In the hip rotation drive of a walking exoskeleton, a ball bearing locates the motor shaft both ways. We need a part that keeps its outer ring in the housing and carries the shaft seal between gear grease and motor.

Take the housing's flat wall as z = 0, reducer side positive. The bearing is 28 mm across and stands 2 mm proud. The wall is 6.5 mm thick inside a 42 mm circle and thinner outside it. A circlip turns against the bearing's inner ring, from z = 2 to 3, and sweeps 21.5 mm. The seal is 15 × 24 × 5 and runs on the 15 mm shaft. The reducer's cup leaves 50 mm of diameter, and its wave generator starts at z = 14. Gear thrust is up to 200 N either way. We build 24 a year.

The part has to centre itself, clamp a ring and hold a seal, all about one axis. That makes it a turned piece, in 6061 because 200 N is little, with its screw holes drilled in a jig and then anodised.

- A 28.04 mm recess, 1.8 mm deep, fits over the proud bearing ring. It centres the seal on the shaft without a separate pilot, and its floor clamps the ring. A recess just as deep as the ring stands proud wouldn't: a bearing of this size may be 0.12 mm under its nominal width, so the ring could shift by that much under the gear thrust. We hold the recess's depth to ±0.03 mm, and ask the housing's designer for the same on the bearing seat's. The flange then stands 0.02 to 0.26 mm off the wall; sealant fills that gap against the grease, and the screws get only 0.5 N m, so that they don't bend the flange. Together they still press with about 3 kN.
- The flange is 42 mm across and 3.3 mm thick, so four M3 screws on a 35.5 mm circle find the thick part of the wall.
- A 29 mm hub holds the seal in a 24 mm bore, 5 mm deep. It ends at z = 8.5, which leaves 5.5 mm to the wave generator.
- The ledge under the seal is bored 22.4 mm, so the circlip's 21.5 mm sweep passes with 0.45 mm all round.
- The seal goes in from the reducer side, against that ledge.

CAD program (build123d, mm):

```python
"""Bearing retainer. It is centred on the fixed bearing's outer ring, clamps that against the wave generator's thrust, and carries the seal."""

import math
from typing import NamedTuple
from build123d import *

def facing(point, way, x=None):
    """A frame at the point whose z looks that way."""
    return Plane(origin=point, x_dir=x, z_dir=way).location


UP = (0, 0, 1)
HERE = Location()
CUT = Mode.SUBTRACT
APART = Mode.PRIVATE
LEAD_IN = 0.5
FIT = 0.04


def polar(radius, angle):
    return radius * math.cos(math.radians(angle)), radius * math.sin(math.radians(angle))


def outline(*corners):
    """A sketch through corners (u, v), or (u, v, radius) where they are rounded."""
    points, stops = [Vector(*c[:2]) for c in corners], []
    for k, (corner, point) in enumerate(zip(corners, points)):
        radius = corner[2] if len(corner) > 2 else 0
        back, on = (points[k - 1] - point).normalized(), (points[(k + 1) % len(points)] - point).normalized()
        if radius:
            half = math.radians(back.get_angle(on)) / 2
            reach, rise = radius / math.tan(half), radius / math.sin(half) - radius
            stops.append([point + back * reach, point + (back + on).normalized() * rise, point + on * reach])
        else:
            stops.append([point])
    edges = []
    for stop, following in zip(stops, stops[1:] + stops[:1]):
        if len(stop) == 3:
            edges.append(Edge.make_three_point_arc(*stop))
        if (following[0] - stop[-1]).length > 1e-6:
            edges.append(Edge.make_line(stop[-1], following[0]))
    face = Face(Wire(edges))
    return face if face.normal_at().Z > 0 else -face


def revolved(profile, places=(HERE,), mode=Mode.ADD):
    """Revolves a profile of (radius, z) corners about the z axis of each place."""
    body = revolve(Plane.XZ.location * outline(*profile), Axis.Z, mode=APART)
    add([place * body for place in places], mode=mode)


def stepped(z, *steps, bore=0):
    """The profile of a shaft that starts at z; each step is (diameter, the z at which it ends)."""
    profile = [(bore / 2, z)]
    for d, end in steps:
        profile += [(d / 2, z), (d / 2, end)]
        z = end
    return profile + [(bore / 2, z)]


def circle_of(pcd, angles, z, way=UP):
    return [facing((*polar(pcd / 2, a), z), way) for a in angles]


def turned(profile):
    with BuildPart() as piece:
        revolved(profile)
    return piece.part


CAP, BUTTON, SUNK, TAPPING = "Cap screw", "Button screw", "Countersunk screw", "Tapping screw"
CLEARANCE = {3: 3.4, 3.5: 3.9, 4: 4.5, 5: 5.5, 6: 6.6, 8: 9}
HEAD = {CAP: {3: 5.5, 4: 7, 5: 8.5, 6: 10, 8: 13}, BUTTON: {3: 5.7, 4: 7.6, 5: 9.5, 6: 10.5, 8: 14}, SUNK: {3: 6.72, 4: 8.96, 8: 17.92}, TAPPING: {3.5: 6.6}}


class Screws(NamedTuple):
    """Like screws: each seat lies under a head, with z out of the work; grip is what they pass before their thread."""

    kind: str
    d: float
    length: float
    grip: float
    seats: list

    def moved(self, frame):
        return self._replace(seats=[frame * seat for seat in self.seats])

    def mouths(self):
        return [seat * Pos(0, 0, -self.grip) for seat in self.seats]


def clearance(screws, sunk=0):
    """Their clearance holes, countersunk or, if sunk, counterbored from so far above the seat."""
    r, head = CLEARANCE[screws.d] / 2, HEAD[screws.kind][screws.d] / 2
    if screws.kind == SUNK:
        profile = [(0, -screws.grip), (r, -screws.grip), (r, r - head), (head, 0), (0, 0)]
    else:
        profile = stepped(-screws.grip, (2 * r, 0), *[(math.ceil(4 * head + 2) / 2, sunk)] * bool(sunk))
    revolved(profile, screws.seats, CUT)


FRONT_BEARING_D, FRONT_BEARING_T, SEAL_D, SEAL_T = 28, 7, 24, 5  # bearing 6902, which locates the shaft both ways; shaft seal 15 x 24 x 5
FRONT_BEARING_Z = -5
SEAL_Z = 3.5
RETAINER_Z = 0.2  # the flange stands so far off the wall, so that the recess clamps even a thin bearing
RETAINER_D = 42
RETAINER_HUB = 29
DIAGONALS = (45, 135, 225, 315)
RETAINER_SCREWS = Screws(CAP, 3, 10, SEAL_Z - RETAINER_Z, circle_of(35.5, DIAGONALS, SEAL_Z))


def retainer_blank():
    r, hub, top = RETAINER_D / 2, RETAINER_HUB / 2, SEAL_Z + SEAL_T
    ring, seal, face = (FRONT_BEARING_D + FIT) / 2, SEAL_D / 2, FRONT_BEARING_Z + FRONT_BEARING_T
    return turned([(ring + 0.3, RETAINER_Z), (r, RETAINER_Z), (r, SEAL_Z), (hub, SEAL_Z), (hub, top), (seal + LEAD_IN, top), (seal, top - LEAD_IN), (seal, SEAL_Z),
                   (seal - 0.8, SEAL_Z), (seal - 0.8, face + 0.5), (seal + 0.5, face + 0.5), (seal + 0.5, face), (ring, face), (ring, RETAINER_Z + 0.3)])


with BuildPart() as retainer:
    add(retainer_blank())
    clearance(RETAINER_SCREWS)

result = retainer.part
```
